- Outer end of a drone's tailplane: joins it to the left fin and holds the elevator's servo.
- Datum: x from the wing root, y from the centreline, z from the chord plane.
- Room: y 462 to 575, inside a symmetrical aerofoil, x -1072 to -1212, 17 thick; it may swell below, down to the servo's cover. Skins 1, glue 0.2.
- Spar: 10 diameter, x -1098.
- Fin at y 575: M4 bolts at x -1114 and -1172; plug 9 diameter at x -1140.
- Hinge rod: 3 diameter, x -1170, ending at y 509. Elevator ends at y 495.
- Servo 30 x 30 x 10, centred at x -1130, y 493, lug screws 18 each way along x. Arm at x -1137, y 474 to 477; its pushrod runs at y 472, below the cover.
- Flat cover 46 square at z -10, centred at x -1130, y 489, screws 38 apart; opens downward.
- Loads: 25 N tail lift, servo 1.1 N m.
- 60 a year.

Servo, hinge, spar, plug and bolts meet in a space 17 mm deep. Machining the pockets from several sides would be slow, so I sinter the block from PA12.

**Servo.** The cover sits at z -10, so the block carries a flat land for it, about 1.3 mm below the deepest point of the aerofoil. The pocket is 30.6 mm square, with ledges for the lugs and 1.7 mm pilot holes for 2.2 mm screws.

**Fin joint.** The last 14 mm stay solid behind the spar. Two 5 mm bores, 10 mm deep, take heat-set M4 inserts there. A 9.2 mm bore holds the plug and leads its wires to the servo.

**Spar and hinge.** The spar's seat is 10.1 mm and the rod's 3.1 mm, both for bonding.

**Weight.** The nose ahead of the spar is hollow between 4 mm end walls, and so is the space between servo and outer end.

CAD program (CadQuery, mm):

```python
"""Left stabiliser block."""

from math import sqrt
import cadquery as cq

BOND, PASTE = 0.1, 0.2  # bond lines: on a tooled face, and on a thin skin's free inner face
PILOT = 1.7  # for the 2.2 tapping screws
TRAILING_EDGE = 1.2
SKIN = 1

STAB_Y = 575
STAB_LEAD, STAB_TRAIL, STAB_THICK = -1072, -1212, 17
STAB_BOLT_X = (-1114, -1172)
STAB_SPAR_X, STAB_SPAR_D = -1098, 10
STAB_SPAR_END = STAB_Y + 12  # its ends lead the stabiliser into the fins
TAIL_PLUG_D = 9
STAB_BLOCK_Y = 462
STAB_LOOM_X = -1140
ELEVATOR_Y, ELEVATOR_HORN_Y = (2, 495), 472

TAIL_CHORD = 42  # hinge to trailing edge
TAIL_NOSE = 4.8  # radius about the hinge
TAIL_WIRE = 3  # hinge rod
TAIL_COVER = 10  # depth of the servo's cover below the hinge
SERVO_SIZE = (30, 30, 10)
SERVO_AHEAD = 33
SERVO_NOSE = 8
SERVO_LUG, SERVO_SUNK = 18, 5.2  # lug holes from the case's middle; the shaft's depth behind the cover
COVER = 46
COVER_PITCH = 38
SERVO_MIDDLE = (SERVO_AHEAD - SERVO_NOSE + SERVO_SIZE[0] / 2, 6 + SERVO_SIZE[1] / 2)
COVER_MIDDLE = (SERVO_MIDDLE[0], 17)

HINGE_X = STAB_TRAIL + TAIL_CHORD
ELEVATOR_WIRE_Y = ELEVATOR_Y[1] + 14
STAB_WEB_AHEAD = TAIL_NOSE + 1
STAB_WEB_X = HINGE_X + STAB_WEB_AHEAD


def slab(x, y, z):
    """A block between the limits given for each axis."""
    size = [max(span) - min(span) for span in (x, y, z)]
    return cq.Workplane().box(*size, centered=False).translate(tuple(min(span) for span in (x, y, z)))


def spanwise(d, x, z, first, last):
    return cq.Workplane("XZ", origin=(x, first, z)).circle(d / 2).extrude(first - last)


def about(middle, size):
    return middle - size / 2, middle + size / 2


def foil_half(side, inset, aft, count=16):
    """The upper (1) or lower (-1) line of the stabiliser's aerofoil, from its nose to aft of the chord:
    its points and its end tangents."""
    chord = STAB_LEAD - STAB_TRAIL

    def point(q):
        s = q * q
        half = 5 * STAB_THICK * (0.2969 * q - 0.126 * s - 0.3516 * s ** 2 + 0.2843 * s ** 3 - 0.1036 * s ** 4) + s * TRAILING_EDGE / 2
        return cq.Vector(STAB_LEAD - s * chord, side * half)

    def sunk(q):
        way = (point(q + 0.0001) - point(q - 0.0001)).normalized()
        return point(q) + cq.Vector(-way.y, way.x) * (side * inset)

    marks = [sqrt(aft) * k / count for k in range(count + 1)]
    ways = [(sunk(q + 0.001) - sunk(q - 0.001)) * (marks[1] / 0.002) for q in (0, marks[-1])]
    return [sunk(q) for q in marks], ways


def panel(first, last, inset=0, aft=1):
    """A length of stabiliser."""
    upper, upper_ways = foil_half(1, inset, aft)
    lower, lower_ways = foil_half(-1, inset, aft)
    return (
        cq.Workplane("XZ", origin=(0, last, 0))
        .spline(upper, tangents=upper_ways, parameters=list(range(len(upper))), scale=False)
        .lineTo(lower[-1].x, lower[-1].y)
        .spline(
            lower[::-1],
            tangents=[way * -1 for way in lower_ways[::-1]],
            parameters=list(range(len(lower))),
            scale=False,
        )
        .close()
        .extrude(last - first)
    )


def cover_block(height, grow=0):
    """The servo cover's outline, raised from the cover's face."""
    return (
        cq.Workplane(origin=(*COVER_MIDDLE, -TAIL_COVER))
        .rect(COVER + 2 * grow, COVER + 2 * grow)
        .extrude(height)
        .edges("|Z")
        .fillet(4 + grow)
    )


def servo_bay():
    """Pocket for the servo, its lugs and its arm, with the pilot holes."""
    face, (x, y), (long, high, thick) = -TAIL_COVER, SERVO_MIDDLE, SERVO_SIZE
    floor, ledge = face + SERVO_SUNK + thick / 2 + 0.2, face + SERVO_SUNK + 0.75
    lug_pilots = (
        cq.Workplane(origin=(x, y, face))
        .pushPoints([(SERVO_LUG, 0), (-SERVO_LUG, 0)])
        .circle(PILOT / 2)
        .extrude(ledge + 6.5 - face)
    )
    cover_pilots = (
        cq.Workplane(origin=(*COVER_MIDDLE, face - 2))
        .rarray(COVER_PITCH, COVER_PITCH, 2, 2)
        .circle(PILOT / 2)
        .extrude(9)
    )
    return (
        cover_block(-3, 0.3)
        .union(slab(about(x, long + 0.6), about(y, high + 0.6), (face - 2, floor)))
        .union(slab(about(x, 2 * SERVO_LUG + 6.6), about(y, 8.6), (face - 2, ledge)))
        .union(slab(about(SERVO_AHEAD, 18), (1.4, y), (face - 2, floor)))
        .union(lug_pilots)
        .union(cover_pilots)
    )


def make_left_stabiliser_block():
    """Holds the servo, the end of the hinge rod and the fin's bolts."""
    hinge = (HINGE_X, ELEVATOR_HORN_Y, 0)
    block = (
        panel(STAB_BLOCK_Y, STAB_Y, SKIN + PASTE, 0.88)
        .cut(slab((-1300, STAB_WEB_X), (0, ELEVATOR_Y[1] + 0.6), (-20, 20)))
        .cut(slab((STAB_SPAR_X + 8, 0), (STAB_BLOCK_Y + 4, STAB_Y - 4), (-20, 20)))
        .cut(slab((-1300, STAB_SPAR_X - 8), (ELEVATOR_HORN_Y + 45, STAB_Y - 14), (-20, 20)))
        .union(cover_block(6).translate(hinge))
        .cut(servo_bay().translate(hinge))
        .cut(spanwise(STAB_SPAR_D + BOND, STAB_SPAR_X, 0, 0, STAB_SPAR_END))
        .cut(spanwise(TAIL_PLUG_D + 2 * BOND, STAB_LOOM_X, 0, ELEVATOR_HORN_Y + SERVO_MIDDLE[1], STAB_Y))
        .cut(spanwise(TAIL_WIRE + BOND, HINGE_X, 0, ELEVATOR_HORN_Y, ELEVATOR_WIRE_Y + 0.5))
    )
    for x in STAB_BOLT_X:
        block = block.cut(spanwise(5, x, 0, STAB_Y - 10, STAB_Y))
    return block


result = make_left_stabiliser_block()
```
